This piece closes the end of a linear module's beam, carries the belt head and stands on the machine bed. Sizes are in mm from the middle of its foot: x across, z up.

- Beam: 82 x 30, centred at z 46. M8 threads at x ±20, z 38 and 54; 5 mm dowels at x ±30.5, z 43.
- Head, on the opposite face: M6 screws at x ±26, z 24 and 84, from the head's side; 5 mm dowels at x ±26, z 72. The head covers the beam's fixings and seats flat.
- Belt: two runs, 30 wide, pass through. They occupy z 21.1 to 24.8 and z 83.2 to 86.9.
- Bed: two M8 screws from below, at x ±30.
- A carriage with its top at z 101.5 passes no further than this piece, but tooling may overhang it.
- Load: up to 95 N m of bending from the beam's end.
- 400 a year, used indoors.

Everything here is holes and two windows in a flat piece, so I mill it from 6061 plate, 85 x 97 x 15 mm. The top ends at z 97, below the tooling.

The M8 beam screws sit in counterbores 8.5 mm deep, which sink their 8 mm heads so that the head seats flat. The M6 head threads run through the full 15 mm.

The windows are 35 x 13 mm and leave 2.5 mm beside the belt. Their 5 mm corner radius matters: it leaves 2.1 mm of metal to the lower counterbores, where a square corner would leave 0.4.

The foot threads enter the bottom edge at mid-thickness. At 95 N m each screw pulls about 95/0.0075/2 = 6.3 kN, so the thread is 12 mm deep. One beam dowel sits in a round hole and locates; the other sits in a short slot along their line, so a small pitch error does not bind.

The model, in CadQuery:

```python
"""End plate. The beam butts on z = 0, the head on the other face; the edge y = 0 is the foot."""

from math import radians, tan
import cadquery as cq

TAP_DRILL = {4: 3.3, 5: 4.2, 6: 5, 8: 6.8}
CLEARANCE = {4: 4.5, 5: 5.5, 6: 6.6, 8: 9}
COUNTERBORE = {5: 9, 6: 10.5, 8: 14}
DRILL_POINT = 118
LEAD_IN = 0.4
DOWEL_D = 5
DOWEL_REAMED, DOWEL_DRILL, DOWEL_DRILLED = 6.5, 4.8, 7.5
DOWEL_SLOT_W, DOWEL_SLOT_L = DOWEL_D + 0.04, 6  # width +-0.02; one dowel of a pair locates, and the other clocks the piece in a slot along their line
BEAM_Z = 46
BEAM_SCREW_X = 20
BEAM_SCREW_Z = 8
BEAM_DOWEL_X, BEAM_DOWEL_Z = 30.5, 43
AXIS_Z = 54
END_W, END_H, END_T, END_R = 85, 97, 15, 3
WINDOW_W, WINDOW_H, WINDOW_R, WINDOW_Z = 35, 13, 5, 29.5
END_SCREW_SINK = 8.5
FOOT_X, FOOT_TAPPED, FOOT_DRILLED = 30, 12, 16  # M8
HEAD_SCREW_X = 26
HEAD_SCREW_Z = 30
HEAD_DOWEL_Z = 18
SIDES = (-1, 1)


def point_length(d):
    return d / 2 / tan(radians(DRILL_POINT / 2))


def turned(points):
    """Revolves an (r, z) profile about z."""
    return cq.Workplane("XZ").polyline(points).close().revolve(360, (0, 0), (0, 1)).val()


def tapped_hole(m, tapped, drilled):
    drill = TAP_DRILL[m]
    return turned([
        (0, 0),
        (m / 2, 0),
        (m / 2, -tapped),
        (drill / 2, -tapped),
        (drill / 2, -drilled),
        (0, -drilled - point_length(drill)),
    ])


def dowel_hole(reamed=DOWEL_REAMED):
    return turned([
        (0, 0),
        (DOWEL_D / 2 + LEAD_IN, 0),
        (DOWEL_D / 2, -LEAD_IN),
        (DOWEL_D / 2, -reamed),
        (DOWEL_DRILL / 2, -reamed),
        (DOWEL_DRILL / 2, -DOWEL_DRILLED),
        (0, -DOWEL_DRILLED - point_length(DOWEL_DRILL)),
    ])


def at_points(plane, points, tool):
    return cq.Workplane(plane).pushPoints(points).eachpoint(
        lambda loc: tool.moved(loc), useLocalCoordinates=True
    )


BEAM_SCREWS = [(sx * BEAM_SCREW_X, sz * BEAM_SCREW_Z) for sx in SIDES for sz in SIDES]
END_WINDOWS = [(0, AXIS_Z + s * WINDOW_Z) for s in SIDES]
END_HEAD_SCREWS = [(sx * HEAD_SCREW_X, AXIS_Z + sz * HEAD_SCREW_Z) for sx in SIDES for sz in SIDES]
END_HEAD_DOWELS = [(s * HEAD_SCREW_X, AXIS_Z + HEAD_DOWEL_Z) for s in SIDES]
END_BEAM_SCREWS = [(x, BEAM_Z + z) for x, z in BEAM_SCREWS]
END_DOWEL_SLOT = (BEAM_DOWEL_X, BEAM_DOWEL_Z)

HEAD_FACE = cq.Plane(origin=(0, 0, END_T), xDir=(1, 0, 0), normal=(0, 0, 1))
BEAM_DOWEL_LINE = cq.Plane(origin=(0, BEAM_DOWEL_Z, 0), xDir=(1, 0, 0), normal=(0, 0, -1))
FOOT_LINE = cq.Plane(origin=(0, 0, END_T / 2), xDir=(1, 0, 0), normal=(0, -1, 0))

windows = (
    cq.Workplane("XY")
    .pushPoints(END_WINDOWS)
    .rect(WINDOW_W, WINDOW_H)
    .extrude(END_T)
    .edges("|Z")
    .fillet(WINDOW_R)
)

plate = (
    cq.Workplane("XY")
    .center(0, END_H / 2)
    .rect(END_W, END_H)
    .extrude(END_T)
    .edges("|Z")
    .fillet(END_R)
    .cut(windows)
)

plate = (
    plate.faces(">Z")
    .workplane(origin=(0, 0, END_T))
    .pushPoints(END_HEAD_SCREWS)
    .hole(6)
    .faces(">Z")
    .workplane(origin=(0, 0, END_T))
    .pushPoints(END_BEAM_SCREWS)
    .cboreHole(CLEARANCE[8], COUNTERBORE[8], END_SCREW_SINK)
)

plate = plate.cut(at_points(HEAD_FACE, END_HEAD_DOWELS, dowel_hole()))
plate = plate.cut(at_points(BEAM_DOWEL_LINE, [(s * BEAM_DOWEL_X, 0) for s in SIDES], dowel_hole()))

# Opens a dowel hole to a slot along x.
dowel_slot = (
    cq.Workplane("XY")
    .center(*END_DOWEL_SLOT)
    .slot2D(DOWEL_SLOT_L, DOWEL_SLOT_W)
    .extrude(DOWEL_REAMED)
)
slot_mouth = (
    cq.Workplane("XY")
    .center(*END_DOWEL_SLOT)
    .slot2D(DOWEL_SLOT_L + 2 * LEAD_IN, DOWEL_SLOT_W + 2 * LEAD_IN)
    .extrude(LEAD_IN, taper=45)
)
plate = plate.cut(dowel_slot).cut(slot_mouth)

plate = plate.cut(
    at_points(FOOT_LINE, [(s * FOOT_X, 0) for s in SIDES], tapped_hole(8, FOOT_TAPPED, FOOT_DRILLED))
)

result = plate
```
